Each corner of a tracked pool cleaner has a wheel that joins gear, track and roller. One part should serve all four, 80,000 a year. Distances are along the axle from the machine's middle plane.

- Axle: fixed, 10 mm stainless.
- Gear: module 2, 20 degrees; the mating gear's face is 152.5 to 160.5 and its centre 58.3 mm away. This wheel has 28 teeth.
- Track: 164 to 186, pitch 11 mm, band 4 mm thick, inner teeth 3.5 mm high. It wraps half of a 20-tooth circle whose band middle has a radius of 35 mm.
- Roller: its tube ends at 151, with a 49.4 mm bore and four slots, 2.7 mm wide, 13 mm deep and open to a radius of 27.6.
- Outside, a disc that guides the track snaps in with a 14.1 mm sleeve, 10.4 mm long with a bead near its end. Its face stands at 186.4 and it runs on the axle.

Torque is 2.7 N m, 5 at peak, at 55 rpm, under water with grit.

Gear, pulley and roller drive all turn together, so they are one acetal moulding: it slides on wet steel, hardly swells and makes good teeth.

At the 5 N m peak the gear tooth carries 5 / 0.028 = 179 N, or 179 / (8 x 2 x 0.35) = 32 MPa at its root, which acetal takes for short spells.

From the inside out come a 49.2 mm spigot with four 2.4 mm keys for the roller, the gear, a 78 mm flange that guides the track, and a pulley with 20 grooves. The steps let a two-plate mould part at the flange.

The wheel runs on its own bore under the gear, right where the tooth load acts. At the other end the snapped-in disc supports it, held by a shallow groove that strips off its core pin.

The pulley is hollow, with five thin spokes on a 3.5 mm web. Five 5 mm holes let water in and out.

The part in CadQuery (millimetres):

```python
"""Track wheel. Gear, inner flange and toothed pulley in one. It runs on its own bore under the gear, and on the hub disc, which is its outer flange."""

import math
import cadquery as cq

WALL, DRAFT, PLAY = 3.5, 0.6, 0.3
LUG_PITCH = 11
WHEEL_TEETH = 20
AXLE_D = 10
SPIGOT_D = 49.2
SPIGOT_L = 13
CORE_OUT = 151
TRACK_IN, TRACK_OUT, BAND_T, COG_H = 164, 186, 4, 3.5
PITCH_R = round(LUG_PITCH * WHEEL_TEETH / math.tau)  # the middle of the band bends on this radius
PULLEY_R = PITCH_R - BAND_T / 2
BUSHING_D = 14
BUSHING_L = 8
WHEEL_HOLLOW = 53
FLANGE_R = 39
WHEEL_END, WHEEL_BACK = TRACK_OUT + 0.4, TRACK_IN - 2.2
MODULE = 2
ROLLER_TEETH = 28
BACKLASH = 0.3


def tan(angle):
    return math.tan(math.radians(angle))


def polar(r, angle):
    return r * math.cos(math.radians(angle)), r * math.sin(math.radians(angle))


def peg(d, z0, z1, draft=DRAFT):
    """A round post or hole that is d across at z0 and narrows toward z1."""
    r, length = d / 2, abs(z1 - z0)
    return cq.Solid.makeCone(r, r - length * tan(draft), length, cq.Vector(0, 0, z0), cq.Vector(0, 0, z1 - z0))


def gear(teeth, z, less=0):
    """Involute teeth of 20 degrees, one of them on +X; "less" is taken off all round, for draft."""
    pitch = MODULE * teeth / 2
    base, tip, root = pitch * math.cos(math.radians(20)), pitch + MODULE - less, pitch - 1.25 * MODULE - less

    def roll(r):
        a = math.acos(base / r)
        return math.degrees(math.tan(a) - a)

    def half(r):
        return 90 / teeth - math.degrees((BACKLASH / 4 + 1.1 * less) / pitch) + roll(pitch) - roll(r)

    radii = [base + 0.01, pitch - 0.4, pitch + 0.8, tip]
    step = 360 / teeth
    sketch = cq.Workplane("XY", origin=(0, 0, z)).moveTo(*polar(root, -half(radii[0])))
    for k in range(teeth):
        at = step * k
        up, down = ([polar(r, at + way * half(r)) for r in radii] for way in (-1, 1))
        sketch = (
            sketch.lineTo(*up[0])
            .spline(up[1:], includeCurrent=True)
            .lineTo(*down[-1])
            .spline(down[-2::-1], includeCurrent=True)
            .lineTo(*polar(root, at + half(radii[0])))
            .lineTo(*polar(root, at + step - half(radii[0])))
        )
    return sketch.close().val()


def groove(z, e):
    bottom, top = PULLEY_R - COG_H - 0.3 - e, PULLEY_R + 1
    points = [(bottom, -1.8 - e), (top, -3.1 - e), (top, 3.1 + e), (bottom, 1.8 + e)]
    return cq.Wire.makePolygon([cq.Vector(x, y, z) for x, y in points], close=True)


flange, web, spigot, r, bead = TRACK_IN - 0.4, TRACK_IN + 0.5, CORE_OUT - SPIGOT_L, BUSHING_D / 2, WHEEL_END - BUSHING_L

wheel = cq.Workplane(obj=peg(2 * PULLEY_R, flange, WHEEL_END))
tooth_gap = cq.Workplane(obj=cq.Solid.makeLoft([groove(flange, 0), groove(WHEEL_END, 0.3)], True))
for k in range(WHEEL_TEETH):
    wheel = wheel.cut(tooth_gap.rotate((0, 0, 0), (0, 0, 1), 360 * k / WHEEL_TEETH))

wheel = (
    wheel.union(peg(2 * FLANGE_R, WHEEL_BACK, flange, 1))
    .union(cq.Solid.makeLoft([gear(ROLLER_TEETH, CORE_OUT, 0.11), gear(ROLLER_TEETH, WHEEL_BACK)], True))
    .union(peg(SPIGOT_D, CORE_OUT, spigot))
)

# keys that drive the roller
key_l = CORE_OUT - spigot - 1
e = key_l * tan(DRAFT)
key = (
    cq.Workplane("XY", origin=((23 + 26.9) / 2, 0, CORE_OUT))
    .rect(26.9 - 23, 2.4)
    .workplane(offset=-key_l)
    .rect(26.9 - 23 - 2 * e, 2.4 - 2 * e)
    .loft(ruled=True)
)
for k in range(4):
    wheel = wheel.union(key.rotate((0, 0, 0), (0, 0, 1), 90 * k))

wheel = (
    wheel.cut(peg(WHEEL_HOLLOW, WHEEL_END, web))
    .cut(peg(SPIGOT_D - 5, spigot, web - WALL))
    .union(peg(BUSHING_D + 6, web, WHEEL_END))
    .union(peg(AXLE_D + 6.3, web, CORE_OUT))
)

rib_in, rib_out = r + 2, WHEEL_HOLLOW / 2 + 0.6
rib = (
    cq.Workplane("XY", origin=((rib_in + rib_out) / 2, 0, web))
    .rect(rib_out - rib_in, 2)
    .extrude(TRACK_OUT - 3 - web, taper=DRAFT)
)
for k in range(5):
    wheel = wheel.union(rib.rotate((0, 0, 0), (0, 0, 1), 9 + 72 * k))

# holes that flood and drain it
drains = cq.Workplane("XY", origin=(0, 0, web - WALL)).polarArray(17, 45, 360, 5).circle(2.5).extrude(WALL)
wheel = wheel.cut(drains)

bore = (AXLE_D + PLAY) / 2  # with a shallow groove for the hub disc's bead
bore_cut = (
    cq.Workplane("XZ")
    .polyline([
        (0, CORE_OUT), (bore + 1, CORE_OUT), (bore + 0.05, CORE_OUT + 1), (bore - 0.05, WHEEL_BACK),
        (r - 0.2, web), (r, bead - 2.6), (r + 0.3, bead - 0.9), (r + 0.3, bead - 0.2), (r, bead + 0.1),
        (r + 0.07, WHEEL_END - 0.6), (r + 0.4, WHEEL_END), (0, WHEEL_END),
    ])
    .close()
    .revolve(360, (0, 0), (0, 1))
)

result = wheel.cut(bore_cut)
```
